In a small robot whose joints are pulled by lines, this end piece stops a 1.0 mm coil sheath at a joint and lets one or two 0.3 mm polyethylene braid lines slide out of it, at most joints turning sideways by no more than 55 degrees as they leave. It sits in printed nylon, in a reamed 2.85 mm bore that runs 2.4 mm back from the mouth and then steps out to a 3.6 mm way, from which the piece is put in. The sheath pushes it toward the mouth with up to 50 N when a motor stalls; the braid should bend round a radius of at least five times its thickness, the air is dry, and 320 are needed a year.

Braid running over an edge for thousands of dances will fray, so the mouth decides this part. I give it a bell of 2 mm radius, nearly seven line thicknesses, which spans 58 degrees and so covers the usual turn. It is turned from stainless steel, because a line would saw into nylon. The bell bulges toward the lines, so it is cut in the lathe with a form tool hollowed to 2 mm radius, and then polished; a ball mill would leave a bowl with a sharp edge at the eye.

It is bonded in, but the 50 N push must not rest on glue alone. The nose is 2.8 mm across and the tail 3.4, so the tail bears on the step in the bore. That ring has 2.7 mm² of area, which makes 18.5 MPa on the nylon.

The eye is 0.7 mm, enough for two lines side by side. Behind it a 1.05 mm seat takes the sheath 2 mm deep. Bell 1.7, throat 0.3 and seat 2 add up to the length of 4 mm.

The part in OpenSCAD (millimetres):

```openscad
// Ferrule.

$fn = 96;

line_eye = 0.7;
line_seat = 1.05;
bell = 2;
nose_d = 2.8;
nose_l = 2.4;
tail_d = 3.4;
length = 4;
FERRULE_SEAT_L = 2;
FERRULE_LAND = 0.1;

eye = line_eye / 2;
seat_r = line_seat / 2;
nose = nose_d / 2;
tail = tail_d / 2;

// The angle that a ferrule's bell spans, and how deep it reaches.
bell_angle = acos(max(1 - (nose - FERRULE_LAND - eye) / bell, 0));
bell_depth = bell * sin(bell_angle);
bell_steps = 24;

floor_z = FERRULE_SEAT_L - length;

// The bell's curve, from the throat up to the lip.
bell_curve = [
    for (i = [0 : bell_steps])
        let (a = bell_angle * i / bell_steps)
        [eye + bell * (1 - cos(a)), bell * sin(a) - bell_depth]
];

module section() {
    polygon(concat(bell_curve, [
        [nose, 0],
        [nose, -nose_l],
        [tail, -nose_l],
        [tail, -length],
        [seat_r, -length],
        [seat_r, floor_z],
        [eye, floor_z + 0.6 * (seat_r - eye)],
    ]));
}

rotate_extrude() section();
```
